- Upper cover of a pool robot; the owner also lifts the robot by it, dripping, with 150 N.
- Datum: the ground under the rear axle; x forward, y left, z up, in mm.
- The chassis is ±133 wide; side panels begin at y ±139.3.
- Two 3.5 mm screws from below at (254, ±118), seat at z 186.
- Panel pegs, 7 mm thick at the tip, enter each side at x 28, z 206 and x 150, z 196.
- A filter canister, 248 wide, lifts out between x 20 and 231. Its lid has two arms at y ±84, 16 wide, on 6 mm pins at x -55, z 188. A wall under the lid must seal round the opening against 0.05 bar.
- The pump's outlet passes the tail, ±60 wide.
- A 10 mm cable enters near the front.
- The lid's latch, ±27 wide, hooks under the opening's front edge at x 241.
- A sensor's lens shows through the nose on the left; a blank of the mirrored shape fills the right. 2.9 mm screws from below hold them: two for the sensor at (273, 110) and (272, 125), seat at z 170, and one for the blank at (301, -114), seat at z 171.
- Brushes turn under the nose, up to z 99 and forward to x 350.
- Tyres at x 345 must touch walls before the shell does.
- Sun, chlorine. 20,000 a year.

One moulding in ASA, which keeps its colour and toughness in the sun, covers the whole top. The general wall is 2.8 mm. It parts along its lower hem, and pins from the sides form the holes for pegs and hinge pins.

The nose ends at x 344, just behind the tyres. A hollow behind it, about 44 mm from front to back at its floor, leaves the nose's edge standing as a handle. Left sharp, the top of that edge would be a corner of about 50 degrees, just where wet fingers carry the 150 N. So it is rounded to a radius of 2.5 mm along its whole length; about 3 mm of plastic remains behind the round. The hollow would hold water, so its floor has a drain, and beside that a 22 mm hole for the cable. The two screws sit in posts just behind the hollow, near the lifting force.

The hatch is 254 mm wide, so the canister passes freely. A rim 3.5 mm high runs round it and round the slots for the lid's arms, and gives the lid's wall a line to close on. Cheeks under the deck hold the hinge pins on both sides of each arm.

CAD program (FreeCAD, mm):

```python
"""Shell."""

import math
import FreeCAD as App
import Part
from FreeCAD import Vector

WALL = 2.8
DRAFT = 0.7
SIDES = (1, -1)
PILOT, CLEAR, BOSS = 2.8, 3.9, 7.5  # 3.5 mm
SMALL_PILOT, SMALL_CLEAR, SMALL_BOSS = 2.3, 3.2, 6  # 2.9 mm
WHEEL_R = 95
MODULE = 2
RING_TEETH = 82
PINION_TEETH = 14
RING_CENTRES = MODULE * (RING_TEETH - PINION_TEETH) / 2
MOTOR_ANGLE = -10
CHASSIS_Y = 133
WAIST_Z = 135
SHELL_SCREW = (254, 118)
SHELL_SEAT = 186
PANEL_PEGS = [(28, 206), (150, 196)]  # they pin the shell to the chassis
CORD_HOLE = 22
NOSE_MIDDLE = [(344, 130), (343, 150), (335, 170), (320, 187), (297, 198), (262, 203), (234, 205)]  # brushes and tyres meet a wall first
NOSE_EDGE = [(326, 130), (322, 146), (312, 162), (296, 177), (277, 189), (255, 198), (234, 203)]
DECK = [(173, 215), (120, 224), (70, 227.6), (20, 228)]
DECK_Z, SHELL_Y = 228, 139
SHELL_HEM = [(365, 75), (305, 75), (290, 165), (230, 182), (100, 190), (-35, 197), (-50, WAIST_Z), (-130, WAIST_Z)]
HATCH = [(241, 28, 2), (232, 31, 2), (232, 127, 10), (14, 127, 10)]
RIM, RIM_H = HATCH[:3] + [(-35, HATCH[-1][1], 12)], 3.5  # round the hatch and the hinge arms' slots
RECESS = [(331, 0, 250), (319, 84, 12), (262, 98, 12)]
RECESS_FLOOR, CORD_ENTRY = 150, (299, -52)
HANDLE_R = 2.5  # on the handle's top edge, where wet fingers lift the robot
LENS = [(287, 130, 3), (293, 107, 3), (326, 93, 3), (313, 121, 8)]
SENSOR_EARS = [(273, 110), (272, 125)]
SENSOR_SEAT = 170
BLANK_SCREW, BLANK_SEAT = (301, -114), 171
HINGE_AT = (-55, 188)
HINGE_PIN = 6
ARM_Y = 84
ARM_W = 16
ARM_SLOT_X = -20
HINGE_PIN_Y = 69.8  # its inner end; it lies captive between a rib and the chassis' wall
PUMP_TILT = 55  # from upright, rearward
MOTOR_Z = 22
TAIL_Z = 193


def polar(r, angle):
    return r * math.cos(math.radians(angle)), r * math.sin(math.radians(angle))


def slope(angle):
    return math.tan(math.radians(angle))


def offset(plane, z):
    """The plane, moved along its normal."""
    return plane * App.Placement(Vector(0, 0, z), App.Rotation())


REAR_AXLE = Vector(0, WHEEL_R, 0)
MOTOR_AXIS = REAR_AXLE + Vector(*polar(RING_CENTRES, MOTOR_ANGLE))
UP, DOWN = Vector(0, 0, 1), Vector(0, 0, -1)
PLAN = App.Placement()
SIDE = App.Placement(Vector(0, 0, 0), App.Rotation(Vector(1, 0, 0), 90))  # side profiles: x, z; its own z runs to -Y
FRONT = App.Placement(Vector(0, 0, 0), App.Rotation(Vector(0, 0, 1), Vector(0, -1, 0), Vector(1, 0, 0), "XZY"))
BLOCK = offset(App.Placement(Vector(MOTOR_AXIS.x, 0, MOTOR_AXIS.y), App.Rotation(Vector(0, 1, 0), -PUMP_TILT)), -MOTOR_Z)


def both(half):
    """A symmetric outline from its half."""
    return half + [(c[0], -c[1], *c[2:]) for c in reversed(half) if c[1]]


def mirrored(places):
    return [(x, s * y, *rest) for x, y, *rest in places for s in SIDES]


def oblong(x0, x1, y0, y1, r=0):
    return [(x0, y0, r), (x1, y0, r), (x1, y1, r), (x0, y1, r)]


SHELL_PLAN = both([(370, SHELL_Y, 0), (-66, SHELL_Y, 6), (-106, 68, 20)])


def outline(corners, inset=0.0, plane=PLAN):
    """The face through corners (x, y, radius), drawn in by inset."""
    if sum(a[0] * b[1] - a[1] * b[0] for a, b in zip(corners, corners[1:] + corners[:1])) < 0:
        corners = corners[::-1]
    points, bends = [Vector(c[0], c[1], 0) for c in corners], []
    for k, p in enumerate(points):
        a, b = (p - points[k - 1]).normalize(), (points[(k + 1) % len(points)] - p).normalize()
        turn = math.atan2(a.cross(b).z, a.dot(b))
        inward = Vector(0, 0, 1).cross(a + b).normalize()
        p, r = p + inward * (inset / math.cos(turn / 2)), corners[k][2] if len(corners[k]) > 2 else 0
        r = max(r - math.copysign(1, turn) * inset, 0.3) if r else 0
        reach = r * math.tan(abs(turn) / 2)
        bends.append([p - a * reach, p + inward * math.copysign(r / math.cos(turn / 2) - r, turn), p + b * reach] if r else [p])
    edges = []
    for bend, following in zip(bends, bends[1:] + bends[:1]):
        if len(bend) > 1:
            edges.append(Part.Arc(*bend).toShape())
        edges.append(Part.makeLine(bend[-1], following[0]))
    face = Part.Face(Part.Wire(edges))
    face.Placement = plane
    return face


def is_straight(edge):
    return abs(edge.Length - (edge.Vertexes[0].Point - edge.Vertexes[-1].Point).Length) < 1e-6


def ruled(*sketches):
    """A loft with straight flanks; those that are flat become true planes."""
    faces = []
    for f in Part.makeLoft([s.OuterWire for s in sketches], True, True).Faces:
        if all(is_straight(e) for e in f.Edges):
            points = [v.Point for v in f.OuterWire.OrderedVertexes]
            f = Part.Face(Part.makePolygon(points + points[:1]))
        faces.append(f)
    return Part.Solid(Part.Shell(faces))


def prism(corners, z0, z1, inset=0.0, draft=DRAFT, plane=PLAN):
    """A drafted extrusion, narrowing from z0 to z1."""
    if not draft:
        return outline(corners, inset, offset(plane, z0)).extrude(plane.Rotation.multVec(Vector(0, 0, z1 - z0)))
    return ruled(outline(corners, inset, offset(plane, z0)), outline(corners, inset + abs(z1 - z0) * slope(draft), offset(plane, z1)))


def across(corners, half):
    """A side profile, extruded to both sides."""
    return prism(corners, -half, half, 0, 0, SIDE)


def boss(tip, way, length, d=BOSS):
    """A drafted post, from its tip along way to its root."""
    return Part.makeCone(d / 2, d / 2 + length * slope(DRAFT), length, Vector(*tip), way)


def bore(mouth, way, depth, d):
    return Part.makeCylinder(d / 2, depth, Vector(*mouth), way)


def pilot(mouth, way, depth, d=PILOT):
    """A drafted hole for a thread-forming screw."""
    return Part.makeCone(d / 2 + 0.06, d / 2 + 0.06 - depth * slope(DRAFT), depth, Vector(*mouth), way)


def depth_to(solid, point):
    """How far the solid's last face lies above point."""
    start = Vector(*point)
    return max(v.Z for v in Part.makeLine(start, start + UP * 200).common(solid).Vertexes) - start.z


def posts(places, d=BOSS):
    """Posts that rise from their places into the wall above."""
    return [boss(p, UP, 45, d) for p in places]


def pilots(top, places, d=PILOT):
    """Their pilot holes, which end under the top of top."""
    return [pilot(p, UP, depth_to(top, p) - 0.8, d) for p in places]


def cups(places, d=BOSS):
    """Posts round a room that takes a boss or a screw's head; places are its floors."""
    return posts([(x, y, seat - 2) for x, y, seat in places], d + 4.4)


def cup_rooms(places, d=BOSS, hole=CLEAR):
    profile = [(0, -3), (hole / 2, -3), (hole / 2, 0), (d / 2 + 0.25, 0), (d / 2 + 0.25 + 45 * slope(DRAFT), 45), (0, 45), (0, -3)]
    room = Part.Face(Part.makePolygon([Vector(r, 0, z) for r, z in profile])).revolve(Vector(0, 0, 0), UP, 360)
    return [room.translated(Vector(*p)) for p in places]


def tail_x(z, inset=0.0):
    """Where the tail's face, square to the pump's axis, passes the height z."""
    p = BLOCK.multVec(Vector(0, 0, TAIL_Z - inset))
    return p.x + (z - p.z) / slope(PUMP_TILT)


def spline(points, start, end, parameters):
    """The cubic spline through points at parameters, with the derivatives start and end."""
    t = parameters
    knots = [t[0]] * 3 + t + [t[-1]] * 3
    poles = [points[0], points[0] + start * ((t[1] - t[0]) / 3), *points[1:-1], points[-1] - end * ((t[-1] - t[-2]) / 3), points[-1]]
    for _ in range(100):
        for k in range(1, len(points) - 1):
            a, b, c, d, e = knots[k + 1:k + 6]
            before = (d - c) ** 2 / ((d - b) * (d - a))
            after = (c - b) ** 2 / ((d - b) * (e - b))
            poles[k + 1] = (points[k] - poles[k] * before - poles[k + 2] * after) * (1 / (1 - before - after))
    curve = Part.BSplineCurve()
    curve.buildFromPolesMultsKnots(poles, [4] + [1] * (len(points) - 2) + [4], t, False, 3)
    return curve.toShape()


def hull(inset=0.0):
    """All under the nose, the deck and the tail."""
    middle = NOSE_MIDDLE + DECK
    along = [sum((math.dist(a, b) for a, b in zip(middle[:k], middle[1:])), 0.0) for k in range(len(middle))]

    def section(nose, y):
        line = [Vector(p[0], p[1], 0) for p in [(nose[0][0] + 2, 60)] + nose + DECK + [(0, DECK_Z)]]
        moved = [p + Vector(0, 0, 1).cross(b - a).normalize() * inset for a, p, b in zip(line, line[1:], line[2:])]
        curve = [Vector(p.x, y, p.y) for p in moved]
        rest = [curve[-1], Vector(tail_x(DECK_Z - inset, inset), y, DECK_Z - inset), Vector(tail_x(110, inset), y, 110),
                Vector(-130, y, 10), Vector(curve[0].x + 3.4, y, 10), curve[0]]
        return Part.Wire([spline(curve, Vector(-0.04, 0, 1), Vector(-1, 0, 0), along), *(Part.makeLine(a, b) for a, b in zip(rest, rest[1:]))])
    return Part.makeLoft([section(NOSE_EDGE, -142), section(NOSE_MIDDLE, 0), section(NOSE_EDGE, 142)], True, False, False, 8)


def shell_body(inset):
    return hull(inset).common(prism(SHELL_PLAN, 70, 240, inset, 0.6))


def under_shell():
    """All below the shell's hem and in the arch over the brushes."""
    hem = across(SHELL_HEM + [(-130, -50), (365, -50)], 200)
    arch = prism(both([(119, 128, 30), (0, 133, 0)]), 309, 400, 0, 0, FRONT)
    return hem.fuse(arch).removeSplitter()


def handle_ledge(inset=0.0):
    """The hollow's shallow part, which leaves a ledge at the back."""
    return prism(both(RECESS), 215, 182 + inset, inset, 4)


def handle_hollow(inset=0.0):
    """The hollow's deep part; its front wall is the back of the handle bar."""
    return prism(both(RECESS[:2] + [(274, 94, 12)]), 215, RECESS_FLOOR + inset, inset + 0.6, 4)


def handle_recess(inset=0.0):
    """The hollow behind the handle bar, with a ledge at the back."""
    return handle_ledge(inset).fuse(handle_hollow(inset)).removeSplitter()


def body_with_handle():
    """The shell's outside with the deep hollow, its mouth rounded; the ledge's cut later takes the round off at the back."""
    body = shell_body(0).cut(handle_hollow()).Solids[0]
    return body.makeFillet(HANDLE_R, [e for e in body.Edges if e.BoundBox.XMin > HATCH[0][0] and e.BoundBox.ZMin > RECESS_FLOOR + 5])


def shell_windows():
    """The hatch with the slots of the hinge arms, and the opening for the pump's duct."""
    slots = [oblong(ARM_SLOT_X, HATCH[-1][0] + 3, s * ARM_Y - ARM_W / 2 - 0.5, s * ARM_Y + ARM_W / 2 + 0.5, 1) for s in SIDES]
    return [prism(both(HATCH), 240, 192), *(prism(c, 240, DECK_Z - 6, draft=0.6) for c in slots), prism(oblong(-100.5, -45.5, -60, 60, 6), 230, 130, draft=0.6)]


def hinge_cheeks():
    """Under the deck, a cheek on each side of each arm, and a rib before the inner end of its pin."""
    hx, hz = HINGE_AT
    side = across([(hx - 24, hz + 10), (hx - 7, hz - 8.5, 5), (hx + 8, hz - 8.5, 8), (11, DECK_Z - 10), (11, 240), (hx - 24, 240)], 110)
    ribs = [(ARM_Y + k * (ARM_W / 2 + 2.3), 10) for k in SIDES] + [(HINGE_PIN_Y - 1.5, hx + 8)]
    return [prism(oblong(hx - 26, end, s * y - 1.6, s * y + 1.6), DECK_Z, hz - 10, draft=0.55).common(side) for y, end in ribs for s in SIDES]


def shell_holes():
    """For the panels' pegs and the hinge pins: place, inner end, diameter."""
    return [(p, CHASSIS_Y + 0.5, BOSS) for p in PANEL_PEGS] + [(HINGE_AT, HINGE_PIN_Y + 0.7, HINGE_PIN - 0.08)]


def blank_outline():
    return [(x, -y, r) for x, y, r in LENS]


screws, ears, blank = mirrored([(*SHELL_SCREW, SHELL_SEAT)]), [(x, y, SENSOR_SEAT) for x, y in SENSOR_EARS], [(*BLANK_SCREW, BLANK_SEAT)]
shell = body_with_handle()
shell = shell.fuse(prism(both(RIM), 192, 240, -3).common(hull(-RIM_H))).removeSplitter()
shell = shell.cut(prism(both([(HATCH[-1][0] - 3, RIM[-1][1], 3), RIM[-1]]), 240, DECK_Z))
room = shell_body(WALL).fuse(under_shell()).removeSplitter()
shell = shell.cut(room.cut([handle_recess(-WALL), *posts(screws), *cups(blank, SMALL_BOSS), *posts(ears, SMALL_BOSS), *hinge_cheeks()]))
shell = shell.cut([handle_ledge(), prism(LENS, 205, 150), prism(blank_outline(), 205, 150).cut(hull(1.5)), *shell_windows()])
shell = shell.cut([
    prism(oblong(296, 316, -34, 72, 8), RECESS_FLOOR + 1, RECESS_FLOOR - 4, draft=0), bore((*CORD_ENTRY, RECESS_FLOOR + 1), DOWN, 5, CORD_HOLE),  # drain, cable
    *pilots(hull(WALL / 2), screws), *cup_rooms(blank, SMALL_BOSS, SMALL_CLEAR), *pilots(hull(WALL / 2), ears, SMALL_PILOT),
    *[bore((x, s * y, z), Vector(0, s, 0), SHELL_Y - y + 1, d) for (x, z), y, d in shell_holes() for s in SIDES]])

result = shell.removeSplitter()
Part.show(result)
```
